A toy drone's camera sits in a two-part housing that the pilot tilts by hand. The front part exists; design the rear one. Datum: the tilt axis is x, the line of sight is +z, and the parts meet at z 0.

- The front part is 20 x 12.4 mm at the joint, with 2.5 mm corners. It has bores of 1.57 mm, 3 mm deep, at x ±7.5.
- It carries the front half of a 4 mm axle at each side. Fork cheeks hold the axles between |x| 10.8 and 12.8, in eyes of 4.2 mm.
- An O-ring, 4 x 1 mm, lies round each axle and must be squeezed to 0.8 mm against the cheek.
- The camera module, 8 x 8 mm, rests in the front part with its back at z 2. It must not rattle. Its flat cable leaves to the rear.
- The housing tilts by 80°. Fixed walls stand 9 mm from the axis, above and behind.
- 300,000 a year.

Swing room sets the depth. At 5.5 mm deep and 6.2 mm half height, the rear corner would lie 8.3 mm from the axis even before rounding, inside the 9 mm allowed.

The part is an ABS cup, injection moulded, with 1.2 mm walls and 2° of draft. It carries the other half of each axle, so the fork's eyes hold both halves together once they close.

Two sections need thinning. With solid bosses under the pegs, 3.8 mm across, and ribs 1.2 mm thick, like the wall, the back and the O-rings' flats would show sink marks. So each boss is cored from behind with a 1.8 mm hole that ends at z -1.2, and the ribs are 0.7 mm thick at the root. The hole leaves 1 mm of boss round it, and 1.6 mm behind the flat instead of 4.4 mm.

The O-rings need parallel faces for an even squeeze. Beside each axle a small flat without draft stands at x 10, which leaves 0.8 mm to the cheek.

Two 1.6 mm pegs press into the front part's bores with 0.03 mm of interference and line the halves up. Square ends would catch on the bores' edges, so each tip has a 0.3 mm chamfer.

Two ribs reach forward to z 0.9 behind the module. The cable passes between them through a 7 x 2 mm slot. Ribs up to z 2 would only touch the module, with no squeeze, so a small moulding error would let it rattle or keep the halves apart. Instead, a self-adhesive foam pad of 5 x 3 x 1.5 mm is stuck to the module's back over each rib before the halves are closed. The pads lie flush with the module's edges, which leaves 2 mm between them for the cable. The 1.1 mm gap squeezes them by 0.4 mm.

The part in CadQuery (millimetres):

```python
"""Camera back."""

import cadquery as cq

RIB_DRAFT = 0.6
LEAD_IN = 0.3
CAMERA_SIZE = (20, 12.4)
CAMERA_BACK = 5.5
CAMERA_DRAFT = 2
CAMERA_WALL = 1.2
TRUNNION_D, FORK_X, CAMERA_PEG_X = 4, (10.8, 12.8), 7.5
RING_SEAT = 3
SENSOR_Y = (2, 5.5)
PAD_GAP = 1.1  # from the ribs to the module's back, for foam pads 1.5 thick
PEG_D = 1.6


def pegs(d, z0, z1, draft=RIB_DRAFT):
    """A pair of bosses or core pins, d across at z0, that narrow toward z1."""
    return (
        cq.Workplane("XY", origin=(0, 0, z0))
        .pushPoints([(-CAMERA_PEG_X, 0), (CAMERA_PEG_X, 0)])
        .circle(d / 2)
        .extrude(z1 - z0, taper=draft)
    )


def camera_cup(inset=0.0):
    """The housing behind the seam."""
    outline = (
        cq.Sketch()
        .rect(CAMERA_SIZE[0] - 2 * inset, CAMERA_SIZE[1] - 2 * inset)
        .vertices()
        .fillet(2.5 - inset)
    )
    return (
        cq.Workplane("XY")
        .placeSketch(outline)
        .extrude(inset - CAMERA_BACK, taper=CAMERA_DRAFT)
        .faces("<Z")
        .edges()
        .fillet(1.6 - inset)
    )


def camera_half():
    """A cup with half of each trunnion, and of the flat that its ring bears on."""
    r, end = TRUNNION_D / 2, FORK_X[1] + LEAD_IN
    profile = [(9.3, 0), (9.3, -r), (end - LEAD_IN, -r), (end, LEAD_IN - r), (end + 0.05, 0)]
    axle = cq.Workplane("XY").polyline(profile).close().revolve(180, (0, 0, 0), (1, 0, 0))
    seat = cq.Workplane("XY", origin=(9.3, 0, -RING_SEAT)).box(
        CAMERA_SIZE[0] / 2 - 9.3, 2 * RING_SEAT, RING_SEAT, centered=(False, True, False)
    )
    trunnion = axle.union(seat)
    return camera_cup().cut(camera_cup(CAMERA_WALL)).union(trunnion).union(trunnion.mirror("YZ"))


def make_camera_back():
    face = CAMERA_WALL - CAMERA_BACK
    back = (
        camera_half()
        .union(pegs(3.8, face - 0.3, 0))
        .union(pegs(PEG_D, 0, 2.4, 0).faces(">Z").chamfer(LEAD_IN))
    )
    back = back.cut(pegs(1.8, -CAMERA_BACK - 0.1, -CAMERA_WALL))  # cores the bosses from behind, against sink marks

    # ribs that squeeze the pads on the module's back
    ribs = (
        cq.Workplane("XY", origin=(0, 0, face - 0.3))
        .pushPoints([(0, -2.8), (0, 2.8)])
        .rect(6, 0.7)
        .extrude(SENSOR_Y[0] - PAD_GAP - (face - 0.3), taper=RIB_DRAFT)
    )

    # slot for the flex
    slot = (
        cq.Workplane("XY", origin=(0, 0, -CAMERA_BACK - 1))
        .rect(7, 2)
        .extrude(face + 1 + CAMERA_BACK + 1)
        .edges("|Z")
        .fillet(0.5)
    )
    return back.union(ribs).cut(slot)


result = make_camera_back()
```
